Please design the part that carries the press motor of a bench heat sealer. The motor drives the lead screw by a toothed belt and hangs behind the bridge, a fixed slab.

Datum: lead-screw axis, y rearward, z=0 at the bridge's underside.

- Bridge: ends at y=64, with M4 threads at (±19, 55).
- Guide rod: 10 mm, comes down from the bridge at (0, 55). A bush on it rises to z=-4.
- Sensor under the bridge: reaches back to y=39.
- Motor: NEMA 17, 42.3 mm square, 280 g, shaft up, axis at (0, 89.8). It must shift 1 mm either way in y to tension the belt. Pilot 22 x 2 mm, M3 holes 31 mm apart.
- Belt: at z=19, on a 20-tooth, 2 mm pitch pulley. The motor holds 400 N mm.

It sits inside the case at 1,000 a year.

A flat plate under the bridge is enough, because the motor's face can hang directly from it. It is laser-cut from 2 mm DC01 steel with no bends, then zinc-plated against rust.

The thickness is limited by the bush, which rises to 4 mm below the bridge. A 2 mm plate leaves 2 mm free.

At holding torque the belt pulls with at least 400 / 6.4 = 63 N, 20 mm above the plate. That is 1,260 N mm on a section of 54 x 2 mm at the bridge's edge, or 35 MPa, which leaves mild steel ample room for the belt's preload.

The pilot's opening and the four screw holes are slots, 2 mm longer than wide along y. They give the 1 mm of shift either way. The two bolt holes beside the rod are plain 4.5 mm, and a 12 mm hole clears the rod by 1 mm all round.

The part in FreeCAD (millimetres):

```python
"""Motor plate. Here z=0 is the plate's underside, 2 mm below the brief's datum; x and y are the brief's."""

import FreeCAD as App
import Part
from FreeCAD import Vector


def grid(xs, ys):
    return [(x, y) for x in xs for y in ys]


def four(x, y, about=(0, 0)):
    return grid((about[0] - x, about[0] + x), (about[1] - y, about[1] + y))


def pair(x, about=(0, 0)):
    return [(about[0] - x, about[1]), (about[0] + x, about[1])]


TRAY_T = 2
MOTOR_PITCH = 31
MOTOR_PILOT = 22
SLOT = 2
RODS = [(0, -55), (0, 55)]
ROD_D = 10
BELT_SPAN = 89.8
MOTOR_AT = (0, BELT_SPAN)
MOTOR_PLATE = (54, 68)
MOTOR_PLATE_BOLTS = pair(19, RODS[1])
CLEAR = {3: 3.4, 4: 4.5}


def bore(d, at):
    return [Part.makeCylinder(d / 2, TRAY_T, Vector(x, y, 0)) for x, y in at]


def block(w, l, at, r):
    box = Part.makeBox(w, l, TRAY_T, Vector(at[0] - w / 2, at[1] - l / 2, 0))
    corners = [e for e in box.Edges if abs(e.CenterOfMass.z - TRAY_T / 2) < 1e-6]
    return box.makeFillet(r, corners)


def slots(w, length, at):
    r, h = w / 2, (length - w) / 2
    shapes = []
    for x, y in at:
        a, b = Vector(x + r, y - h, 0), Vector(x + r, y + h, 0)
        c, d = Vector(x - r, y + h, 0), Vector(x - r, y - h, 0)
        outline = Part.Wire([
            Part.LineSegment(a, b).toShape(),
            Part.Arc(b, Vector(x, y + h + r, 0), c).toShape(),
            Part.LineSegment(c, d).toShape(),
            Part.Arc(d, Vector(x, y - h - r, 0), a).toShape(),
        ])
        shapes.append(Part.Face(outline).extrude(Vector(0, 0, TRAY_T)))
    return shapes


def motor_holes(at):
    return four(MOTOR_PITCH / 2, MOTOR_PITCH / 2, at)


plate = block(*MOTOR_PLATE, (0, RODS[1][1] - 10 + MOTOR_PLATE[1] / 2), r=4)
holes = bore(ROD_D + 2, RODS[1:])
holes += bore(CLEAR[4], MOTOR_PLATE_BOLTS)
for d, at in ((MOTOR_PILOT + 0.5, [MOTOR_AT]), (CLEAR[3], motor_holes(MOTOR_AT))):  # slots tension the belt
    holes += slots(d, d + SLOT, at)

result = plate.cut(holes)
Part.show(result)
```
